Sixty robots a year need a gear that turns the head. It is fixed under a hollow neck sleeve, 35 mm outside, whose lower end face is the datum and has four M3 threads on a 28.5 mm circle. The inner ring of the sleeve's lower bearing, 40.2 mm across, begins 4 mm above the datum. A brass pinion of module 1 with 24 teeth runs 60 mm off the axis, 7 to 15 mm below the datum, and gives up to 1.25 N m at the head. The gear also carries a 6 mm stop pin, 41 mm from the axis and midway between two of the threads, that runs in a slot in the deck above, and a 1 mm steel sector that must pass 2 mm under a switch whose face is 4 mm below the datum. Two M3 screws hold the sector, 35 mm from the axis, 46 and 78 degrees clockwise from the pin as seen from above. A cable bundle 17 mm across passes through the centre.

The pinion decides the teeth: 2 × 60 − 24 = 96, a ratio of 4:1. They carry only 1.25 / 0.048 = 26 N, so an 8 mm rim of 7075 aluminium is ample and adds little weight to the neck.

The rim lies 7 mm below the datum, level with the pinion. The steel sector on top of it then passes the switch at 2 mm. A 40 mm hub rises from the rim to the sleeve and ends in a socket 3.8 mm deep that centres it. The hub stops 0.2 mm short of the bearing's inner ring, which sets the neck's end play.

Socket and rim are turned in one chucking, then the teeth are hobbed. The stop pin is pressed into a 5.98 mm hole, with 2.8 mm of metal left to the tooth roots. A 21 mm bore passes the cables.

CAD program (CadQuery, mm):

```python
"""Neck gear, hub up. z = 0 is the underside of the rim, 15 mm below the datum; the stop pin lies on -x.

Names that end in _Z or _LOW are heights above the floor.
"""

import math
import cadquery as cq


def sin(degrees):
    return math.sin(math.radians(degrees))


def cos(degrees):
    return math.cos(math.radians(degrees))


def tan(degrees):
    return math.tan(math.radians(degrees))


FRONT_BOSSES = {"lower": (155, 465), "upper": (132, 1146)}
CLEAR = {3: 3.4, 3.5: 3.8, 4: 4.5, 5: 5.5, 6: 6.6}
SHEET = 3  # thickness of the deck above
FLANGE_HOLE = 19
TOP_DECK_Z = FRONT_BOSSES["upper"][1] + FLANGE_HOLE + SHEET
GEAR_W = 8
STOP_PIN_D = 6
PIN_GRIP = 0.02
NECK_MODULE, NECK_TEETH = 1, 96
NECK_BEARING = (35, 47, 7, 40.2)
NECK_PIN_R = 41
NECK_LOW = TOP_DECK_Z - SHEET
NECK_GEAR_Z, SLEEVE_LOW, SLEEVE_BORE, SLEEVE_BOLTS = NECK_LOW - 19, NECK_LOW - 4, 22, (28.5, 30)
FLAG_SCREW_R = 35
FLAG_SCREW_ANGLES = (102, 134)
BACKLASH = 0.25  # of a pair; the centres may lie up to 0.25 too close, where the tips touch the roots
SHAFT_PLAY = 0.012


def ring_of(diameter, count, start=0):
    """Points on a bolt circle."""
    return [(diameter / 2 * cos(start + 360 * k / count), diameter / 2 * sin(start + 360 * k / count)) for k in range(count)]


def gear_outline(module, teeth):
    """Involute spur teeth of 20 degrees, one of them on +x."""
    pitch = module * teeth / 2
    base, tip, root = pitch * cos(20), pitch + module, pitch - 1.25 * module

    def half_angle(r):
        roll = math.acos(min(base / r, 1))
        return math.degrees((math.pi * module - BACKLASH) / (4 * pitch) + tan(20) - math.radians(20) - math.tan(roll) + roll)

    def at(r, angle):
        return (r * cos(angle), r * sin(angle))

    radii = [root + (tip - root) * k / 4 for k in range(5)]
    outline = cq.Workplane("XY").moveTo(*at(root, -half_angle(root)))
    for k in range(teeth):
        mid, step = 360 * k / teeth, 360 / teeth
        up, down = ([at(r, mid + s * half_angle(r)) for r in radii] for s in (-1, 1))
        outline = (
            outline.spline(up[1:], includeCurrent=True)
            .threePointArc(at(tip, mid), down[-1])
            .spline(down[-2::-1], includeCurrent=True)
            .threePointArc(at(root, mid + step / 2), at(root, mid + step - half_angle(root)))
        )
    return outline.close()


NECK_R = (NECK_BEARING[0] - SHAFT_PLAY) / 2
NECK_HUB, NECK_FLOOR = NECK_LOW - 0.2 - NECK_GEAR_Z, SLEEVE_LOW - NECK_GEAR_Z


def flag_screws():
    return [(FLAG_SCREW_R * cos(a), FLAG_SCREW_R * sin(a)) for a in FLAG_SCREW_ANGLES]


gear = (
    gear_outline(NECK_MODULE, NECK_TEETH)
    .extrude(GEAR_W)
    .faces(">Z")
    .workplane(origin=(0, 0, 0))
    .circle(20)
    .extrude(NECK_HUB - GEAR_W)
    .faces(">Z")
    .workplane(origin=(0, 0, 0))
    .cboreHole(SLEEVE_BORE - 1, 2 * (NECK_R + 0.04), NECK_HUB - NECK_FLOOR)
)
gear = gear.faces("<Z").edges(cq.selectors.RadiusNthSelector(0)).chamfer(0.5)
gear = gear.faces(">Z").edges(cq.selectors.RadiusNthSelector(0)).chamfer(0.4)
gear = gear.faces(">Z").edges(cq.selectors.RadiusNthSelector(-1)).chamfer(0.3)

gear = (
    gear.faces(">Z")
    .workplane(origin=(0, 0, 0))
    .pushPoints(ring_of(SLEEVE_BOLTS[0], 4, 45))
    .hole(CLEAR[3])
    .pushPoints([(-NECK_PIN_R, 0)])
    .hole(STOP_PIN_D - PIN_GRIP)
    .pushPoints(flag_screws())
    .hole(3)
)

result = gear
```
